- Hangs a spray nozzle below a drone's arm and hides the last stretch of its hose.
- Datum: the tube's upper stop, distances downward.
- Holder above: 16.1 mm bore, 56 mm deep, into which the tube is glued.
- Nozzle below: 16.1 mm socket from 103 to its floor at 116. Inside it a 13.6 mm port stands up to 113.5 and takes an 8 mm hose. An M3 screw enters at 107.
- The hose comes along the arm from the hub's side and must enter between holder and nozzle.
- The same piece serves the left and right rear arms, at 45° to the line of flight. The nozzle's screw faces forward on both.
- Load: a 60 g nozzle and the hose's pull. The hose holds the pressure.
- Crop spray; 4,000 a year.

The hose keeps the liquid, so the tube only has to hold 60 g and shelter the hose. A 16 x 1 mm tube in 6061-T6 fits both sockets, and its 14 mm bore clears the nozzle's port. It is sawn to 116 mm, from stop to socket floor.

The hose enters by a milled slot facing the hub, 10 mm wide for the 8 mm hose and 30 mm long so that it can bend in at a slant. The slot runs from 59 to 89 mm. That leaves 3 mm below the holder and 14 mm above the nozzle's socket, so both joints grip a whole tube.

For the nozzle's screw there are two 3.1 mm holes at 107 mm, 45° to either side of the slot. On the left arm one of them faces forward, and on the right arm the other does, so one piece serves both. Tumbling takes the burrs off the slot before anodising, which spares the hose.

The model, in OpenSCAD:

```openscad
// Lance tube.

$fn = 96;

ARM_ANGLES = [45, 135, 225, 315];  // rear far, front far, front near, rear near
SNUG_3 = 3.1;  // hole in which an M3 screw locates

// heights from the arm axis
LANCE_D = 16;
LANCE_WALL = 1;
LANCE_FROM = -44;
LANCE_TO = -160;
LANCE_SLOT = [10, 30];
LANCE_SLOT_Z = -118;
VALVE_Z = -176.5;
NOZZLE_SCREW = [12.5, 25.5];

eps = 0.01;

// A sleeve along Z.
module ring(outer, bore, z0, z1) {
    translate([0, 0, z0])
        difference() {
            cylinder(d = outer, h = z1 - z0);
            translate([0, 0, -eps])
                cylinder(d = bore, h = z1 - z0 + 2 * eps);
        }
}

// An upright slot, by its overall width and length.
module slot(size) {
    hull()
        for (side = [-1, 1])
            translate([0, side * (size[1] - size[0]) / 2])
                circle(d = size[0]);
}

// Holes for the nozzle's screw: whichever arm the lance hangs on, one of them looks ahead.
module lance_holes() {
    for (i = [1, 2])
        rotate([0, 0, ARM_ANGLES[i]])
            translate([LANCE_D / 2 - 3, 0, VALVE_Z + NOZZLE_SCREW[1]])
                rotate([0, 90, 0])
                    cylinder(d = SNUG_3, h = 3 + eps);
}

// The hose enters by the slot, and runs down inside to the nozzle's push-in port.
module lance_tube() {
    difference() {
        ring(LANCE_D, LANCE_D - 2 * LANCE_WALL, LANCE_TO, LANCE_FROM);
        translate([-LANCE_D, 0, LANCE_SLOT_Z])
            rotate([90, 0, 90])
                linear_extrude(LANCE_D)
                    slot(LANCE_SLOT);
        lance_holes();
    }
}

lance_tube();
```
